A hand-worked sheet metal brake clamps its sheet with eight toggle links. Each link pushes a pair of hollow aluminium arms, and this part is the pivot between them. Sizes are in mm, from the middle of the pair.

- Arms: inner faces at ±20, outer faces at ±45, side walls 4 thick. Bores of 12 run in line through all four walls.
- Link: 39.4 wide, between the arms. It turns on two dry PTFE-lined bushes, 12 in bore and 15 long, flush with its sides.
- An M8 bolt on the pivot's axis draws the arms together. It must neither crush them nor pinch the link.
- Load: 3.5 kN across the pivot. The link swings about 40° at each opening, for two folds a minute.
- Outdoors, in rain and dust.
- 3,200 a year.

The pivot has to carry 3.5 kN and also keep a tight bolt from crushing hollow arms. A tube does both, provided the bolt is tightened to no more than 4 N m. It is 90 long, level with the arms' outer faces, so the bolt's washers seat on its ends and the arms keep their distance from the link.

The outside is 11.95, which leaves 0.05 of play in the 12 bushes. The 9 hole clears the M8 bolt and leaves a wall of 1.5. Each bush passes on 1,750 N, 9.8 from the middle of the nearest arm wall. That bends the tube with at most 1,750 × 9.8 / 114 = 150 MPa, which S235 bears without help from the bolt.

The bolt's pull comes on top of that, on a section of 48.5 mm². At the 25 N m usual for an M8 of class 8.8 it would be about 15.6 kN, or 320 MPa: the tube would yield and let the washers squeeze the arms. At 4 N m it is about 2.5 kN, or 52 MPa, which makes 202 MPa with the bending, under the 235 of S235. The assembly drawing must therefore call for 4 N m, over and above the drag of the bolt's nylon-insert lock nut, which stays put at so light a pull.

It starts as drawn tube, is faced to length on the lathe and ground centreless, because the bushes need a smooth, true surface. Nickel plating keeps rust off that surface, as the bushes run without oil. Chamfers of 0.3 lead it through the bores.

The part in OpenSCAD (millimetres):

```openscad
// Link sleeve.

$fn = 96;

clear_m8 = 9;
arm_gap = 40;
running_play = 0.05;
sleeve_lead = 0.3;
arm_w = 25;
arm_side = arm_gap / 2 + arm_w;
link_bore = 12;

bore = link_bore;
hole = clear_m8;

// Half section of the tube, with a lead on both outer rims.
module tube_profile() {
    r = (bore - running_play) / 2;
    polygon([
        [hole / 2, -arm_side],
        [r - sleeve_lead, -arm_side],
        [r, -arm_side + sleeve_lead],
        [r, arm_side - sleeve_lead],
        [r - sleeve_lead, arm_side],
        [hole / 2, arm_side]
    ]);
}

rotate_extrude() tube_profile();
```
